A syringe pump's upright lead screw needs support at its lower end. This part stands out from the back of the pump's 4 mm mounting plate. Measure x from the syringe's axis, y back from the plate, z up from this part's underside. The plate has countersunk M3 holes at x ±10, z 4. The screw's axis is at x 0, y 26; it ends in a 4 mm journal running in a ball bearing 9 outside and 4 wide, which is to lie level with the top at z 8. The motor above takes the thrust, so the journal may float endwise. A rubber stop with a 4.3 mm stem goes in the top at y 7, and catches the carriage if it overruns; the drive can then push down with 200 N. Dry side of a laboratory instrument, 100 pumps a year.

The bearing's place sets the fit with the motor above, so this is a milled 6061 block, screwed square to the plate by its front face. It is 43 x 47.5 and 8 thick.

The bearing's seat is 9.03 wide and 4 deep from the top, with a chamfered mouth; retaining compound fills the play. Below it a 7.5 hole leaves a shoulder under the outer ring and clears the journal. The top 4 mm hold the bearing and the lower 4 mm carry it.

The stop's stem presses into a plain 4 mm hole. An overrun puts 200 N at 7 mm from the plate, 1,400 N mm. The block tips about its lower edge, 4 mm below the screws, so they share 350 N, or 175 N each. M3 threads 7 mm deep in aluminium bear that with a wide margin. At x ±10 they pass either side of the stop's hole.

CAD program (CadQuery, mm):

```python
"""Pump foot."""

import cadquery as cq

SIDES = (-1, 1)
PITCH = {2: 0.4, 2.5: 0.45, 3: 0.5, 4: 0.7, 5: 0.8}
LEAD_IN = 0.3
BOND = 0.03
SHEET = 2
ROD_BEARING = (9, 4)
ROD_SEAT = (ROD_BEARING[0] + BOND, ROD_BEARING[1])
PUMP_SPACER = 30
PUMP_PLATE_T = 4
PUMP_Y = SHEET + PUMP_SPACER
PUMP_BACK = PUMP_Y + PUMP_PLATE_T
PUMP_SCREW_Y = 62
PUMP_BLOCK_T = 8
PUMP_BLOCK_SCREW = 10
PUMP_BUFFER = (43, 8, 13)


def tapped(x, z, d, depth):
    """Blind threads; the tap drill goes three pitches deeper."""
    core, deep = d - PITCH[d], depth + 3 * PITCH[d]
    return (
        cq.Workplane("XY", origin=(x, 0, z))
        .polyline([
            (0, 0), (d / 2, 0), (d / 2, depth),
            (core / 2, depth), (core / 2, deep), (0, deep + 0.3 * core),
        ])
        .close()
        .revolve(360, (0, 0), (0, 1))
    )


def pump_block():
    """y from the back of the pump plate."""
    block = cq.Workplane("XY").box(
        43, PUMP_SCREW_Y - PUMP_BACK + 21.5, PUMP_BLOCK_T, centered=(True, False, False)
    )
    for s in SIDES:
        block = block.cut(tapped(s * PUMP_BLOCK_SCREW, PUMP_BLOCK_T / 2, 3, 7))
    return block


foot = (
    pump_block()
    .faces(">Z")
    .workplane(origin=(0, 0, PUMP_BLOCK_T))
    .pushPoints([(0, PUMP_BUFFER[0] - PUMP_BACK)])
    .hole(4)
    .pushPoints([(0, PUMP_SCREW_Y - PUMP_BACK)])
    .cboreHole(7.5, *ROD_SEAT)
    .faces(">Z")
    .edges("%CIRCLE")
    .edges(cq.selectors.RadiusNthSelector(-1))
    .chamfer(LEAD_IN)
)

result = foot
```
